Two piston rods of an air cylinder push one moving end, which carries the customer's tool. Design that end piece. Datum: the tool face and the middle of its lower edge.

Requirements:
- Rod axes 10 mm to each side, 6 mm up.
- One rod, 5.76 mm at its end, reaches to 0.2 mm behind the tool face. It has a flat facing up, 2.12 mm above its axis, centred 4 mm behind the tool face. It must be fixed at whatever depth it finds.
- The other rod, also 5.76 mm, ends 6.5 mm behind the tool face, with an M3 thread in its end. It sets the position.
- A return stop meets the back, 8 mm behind the tool face, 11 mm up.
- Tools: M4 threads 35 mm apart, 7.5 mm up; M3 threads 35 mm apart in the top and bottom edges.
- 110 N out, 70 N in; light weight; 20,000 a year.
- No more than 46 mm wide and 16 mm high.

Light weight and many tapped holes point to 6061-T6 flat bar, milled and anodised, 44 x 15 x 8 mm.

The locating rod sits in a 5.8 mm recess 1.5 mm deep. An M3 socket screw pulls it in from the front, its head sunk in a 3.7 mm counterbore, which leaves 2.8 mm of plate under the head. The other rod has a plain 5.8 mm through hole, so it can slide to its own depth before an M5 set screw from the top edge clamps its flat. A second recess would force the two rods to match in length.

Both rod seats are cut in one set-up, since their 20 mm spacing decides whether the rods run free. The M4 tool threads go right through. The M3 edge holes stand over them, and their core drillings run down into them, so they are drilled before the M4 tap goes through. The long edges are broken 0.15 mm and the ends 0.4 mm.

The model, in build123d:

```python
"""End plate. Origin: middle of the front face's lower edge."""

from math import radians, tan
from build123d import *

ROD_PITCH, AXIS_Z = 20, 7
ROD_YS = (ROD_PITCH / 2, -ROD_PITCH / 2)  # long rod, short rod
PITCH = {3: 0.5, 4: 0.7, 5: 0.8}  # ISO metric coarse
SINK, BREAK = 0.4, 0.2  # chamfers at tapped mouths and at plain edges
DRILL_POINT = 140
BODY_H = 17
PLATE_T = 8
PLATE_W = 44
PLATE_H = 15
PLATE_EDGE, PLATE_BREAK = 0.4, 0.15  # round both ends, along the long edges
PLATE_Z = (BODY_H - PLATE_H) / 2
PLATE_AXIS_Z = AXIS_Z - PLATE_Z
TOOL_PITCH, TOOL_M, EDGE_M, EDGE_DEPTH = 35, 4, 3, 4.5  # M4 in the face, M3 in the edges
TOOL_YS = (TOOL_PITCH / 2, -TOOL_PITCH / 2)
ROD_SEAT_D, ROD_SEAT_DEPTH = 5.8, 1.5  # the short rod's recess
SCREW_HOLE = 3.3
SCREW_CB = 6.2
SCREW_CB_DEPTH = 3.7
SET_M = 5
ON_BASE = (Align.CENTER, Align.CENTER, Align.MIN)
HANGING = (Align.CENTER, Align.CENTER, Align.MAX)


def core(m):
    """Tap drill size."""
    return m - PITCH[m]


def drilled(m, depth):
    """Depth of the full core diameter under a thread of that depth."""
    return depth + 1.5 * PITCH[m] + 0.1


def point(d):
    """Height of a drill's point."""
    return d / 2 / tan(radians(DRILL_POINT / 2))


def tapped_hole(m, depth, blind=True, sink=SINK):
    """A chamfered thread; a blind one ends in its core hole and the drill's point."""
    CounterSinkHole(m / 2, m / 2 + sink, depth, 90)
    if blind:
        Hole(core(m) / 2, drilled(m, depth))
        with Locations((0, 0, -drilled(m, depth))):
            Cone(0, core(m) / 2, point(core(m)), align=HANGING, mode=Mode.SUBTRACT)


with BuildPart() as plate:
    with Locations((PLATE_T / 2, 0, 0)):
        Box(PLATE_T, PLATE_W, PLATE_H, align=ON_BASE)
    chamfer(plate.edges().filter_by(Axis.Y, reverse=True), PLATE_EDGE)
    chamfer(plate.edges().filter_by(Axis.Y), PLATE_BREAK)
    for x, out in ((0, -1), (PLATE_T, 1)):
        with Locations(*[Plane((x, y, PLATE_H / 2), z_dir=(out, 0, 0)) for y in TOOL_YS]):
            tapped_hole(TOOL_M, PLATE_T, blind=False, sink=BREAK)
        with Locations(Plane((x, ROD_YS[0], PLATE_AXIS_Z), z_dir=(out, 0, 0))):
            CounterSinkHole(ROD_SEAT_D / 2, ROD_SEAT_D / 2 + BREAK, PLATE_T, 90)
    with Locations(Plane((0, ROD_YS[1], PLATE_AXIS_Z), z_dir=(-1, 0, 0))):
        CounterSinkHole(SCREW_CB / 2, SCREW_CB / 2 + BREAK, SCREW_CB_DEPTH, 90)
        Hole(SCREW_HOLE / 2)
    with Locations(Plane((PLATE_T, ROD_YS[1], PLATE_AXIS_Z), z_dir=(1, 0, 0))):
        CounterSinkHole(ROD_SEAT_D / 2, ROD_SEAT_D / 2 + BREAK, ROD_SEAT_DEPTH, 90)
    for z, out in ((0, -1), (PLATE_H, 1)):
        with Locations(*[Plane((PLATE_T / 2, y, z), z_dir=(0, 0, out)) for y in TOOL_YS]):
            tapped_hole(EDGE_M, EDGE_DEPTH, blind=False)
            Hole(core(EDGE_M) / 2, PLATE_H / 2)
    with Locations((PLATE_T / 2, ROD_YS[0], PLATE_H)):
        tapped_hole(SET_M, PLATE_H - PLATE_AXIS_Z, blind=False)

result = plate.part
```
